- 600 a year, for the outer half of a twin wheel on a sewer inspection crawler.
- Datum: the joint face with the inner wheel half, on the wheel's axis, z outward.
- Inner half: 16 mm centring bore, flat face out to 24.5 mm radius, five M4 threads on a 42 mm circle.
- Axle screw: one M8 x 50 cap screw on the axis holds the whole wheel. The axle's end face lies at z = -30; at least 8 mm of thread must engage. The screw pulls 12 kN, and a socket key must reach it from outside.
- Tyre: rubber, 78 mm bore, from z = 0 to 32.
- Cover disc: 65 mm across, 3.42 mm thick, with a 28 mm hole; its outer face is to lie flush. The five M4 x 45 screws pass through it.
- Loads: up to 10 N m of drive, and 750 N at z = 18 when the crawler drops off a joint.
- Sewage, grit, kerb knocks.

One screw must clamp this half, the inner half and the axle together, so its seat comes first. I place it at z = 12: a 50 mm screw then reaches z = -38, which puts 8 mm of thread into the axle. The 28 mm recess above it gives a socket key room.

The hub is turned from 6061 aluminium and anodised. A spigot of 15.94 mm, 6 mm long, centres it. The solid core carries the clamp load, and friction alone passes the drive: 12 kN × 0.15 × 17.6 mm = 32 N m, against 10.

A ring pocket, open towards the joint, saves weight. It is 29 mm deep, which leaves a 2.5 mm rim and a 2.6 mm web behind the cover disc. The tyre is vulcanised over a 1.5 mm band round the rim.

The disc drops into a seat 65.6 mm across. The rim tapers towards it, and its edge is broken 0.3 mm for the hands that change wheels.

The part in build123d (millimetres):

```python
"""Outer hub. z runs outward, but from 61 mm inside the joint face: the brief's z = 0 is HUB_JOINT here."""

import math
from build123d import *

TYRE_W = 32
RIM_R = 39
RIB_R, RIB = 40.5, (11, 21)  # round each rim; the tyre is vulcanised over it
TYRE_Z = 29
HUB_JOINT = TYRE_Z + TYRE_W
HUB_FACE, HUB_WEB, RECESS_R = 96, 73, 14
DISC_R, DISC_T, WHEEL_BOLT_R, WHEEL_BOLTS = 32.5, 3.42, 21, 5
HUB_POCKET = (24.5, 36.5)
HUB_POCKET_DEPTH = 29
HUB_PILOT_R = 8
HUB_PILOT_L = 6
AXLE_SCREW = 8
CLEARANCE = {1.6: 1.8, 2: 2.4, 2.5: 2.9, 3: 3.4, 4: 4.5, 5: 5.5, 6: 6.6, 8: 9}  # ISO 273, medium
EDGE_BREAK = 0.3  # of turned rims that a hand meets
INNER_RIM, OUTER_RIM = ([(RIM_R, z), (RIM_R, z + RIB[0]), (RIB_R, z + RIB[0] + 1), (RIB_R, z + RIB[1] - 1), (RIM_R, z + RIB[1]), (RIM_R, z + TYRE_W)]
                        for z in (TYRE_Z, HUB_JOINT))
OUTER_HUB = [(CLEARANCE[AXLE_SCREW] / 2, HUB_JOINT - HUB_PILOT_L), (HUB_PILOT_R - 0.03, HUB_JOINT - HUB_PILOT_L, 0.8), (HUB_PILOT_R - 0.03, HUB_JOINT),
             *OUTER_RIM, (DISC_R + 1.2, HUB_FACE), (DISC_R + 0.3, HUB_FACE, EDGE_BREAK), (DISC_R + 0.3, HUB_FACE - DISC_T),
             (RECESS_R, HUB_FACE - DISC_T), (RECESS_R, HUB_WEB), (CLEARANCE[AXLE_SCREW] / 2, HUB_WEB)]
BELOW = (Align.CENTER, Align.CENTER, Align.MAX)


def polar(radius, angle):
    return radius * math.cos(math.radians(angle)), radius * math.sin(math.radians(angle))


def bolt_circle(radius, count, start=0):
    return [polar(radius, start + k * 360 / count) for k in range(count)]


def chamfered(section):
    """The corners of a section, with its chamfers worked in."""
    corners = []
    for k, p in enumerate(section):
        for q in (section[k - 1], section[(k + 1) % len(section)]) if len(p) > 2 else ():
            share = p[2] / math.dist(p[:2], q[:2])
            corners.append((p[0] + (q[0] - p[0]) * share, p[1] + (q[1] - p[1]) * share))
        if len(p) == 2:
            corners.append(p)
    return corners


def outline(plane, corners):
    """A polygon; a third number rounds that corner."""
    turn = sum(p[0] * q[1] - q[0] * p[1] for p, q in zip(corners, [*corners[1:], corners[0]]))
    with BuildSketch(plane) as sketch:
        Polygon(*[p[:2] for p in corners[::1 if turn > 0 else -1]], align=None)
        for p in corners:
            if len(p) > 2:
                fillet(sketch.vertices().sort_by_distance((p[0], p[1], 0))[0], p[2])
    return sketch.sketch


def section(profile):
    return outline(Plane.XZ, chamfered(profile))


def spots(plane, points, flip=False):
    """Places on a plane, looking along its normal or against it."""
    return [plane.location * Pos(*p) * Rot(180 * flip, 0, 0) for p in points]


def holes(places, diameter, depth, lead_in=0):
    with Locations(*places):
        Cylinder(diameter / 2, depth, align=BELOW, mode=Mode.SUBTRACT)
        if lead_in:
            Cone(diameter / 2, diameter / 2 + lead_in, lead_in, align=BELOW, mode=Mode.SUBTRACT)


def hub_pocket():
    with BuildSketch(Plane.XY.offset(HUB_JOINT)) as sketch:
        Circle(HUB_POCKET[1])
        Circle(HUB_POCKET[0], mode=Mode.SUBTRACT)
    return sketch.sketch


with BuildPart() as hub:
    revolve(section(OUTER_HUB), Axis.Z)
    extrude(hub_pocket(), HUB_POCKET_DEPTH, mode=Mode.SUBTRACT)
    holes(spots(Plane.XY.offset(HUB_JOINT), bolt_circle(WHEEL_BOLT_R, WHEEL_BOLTS), True), CLEARANCE[4], TYRE_W)

result = hub.part
```
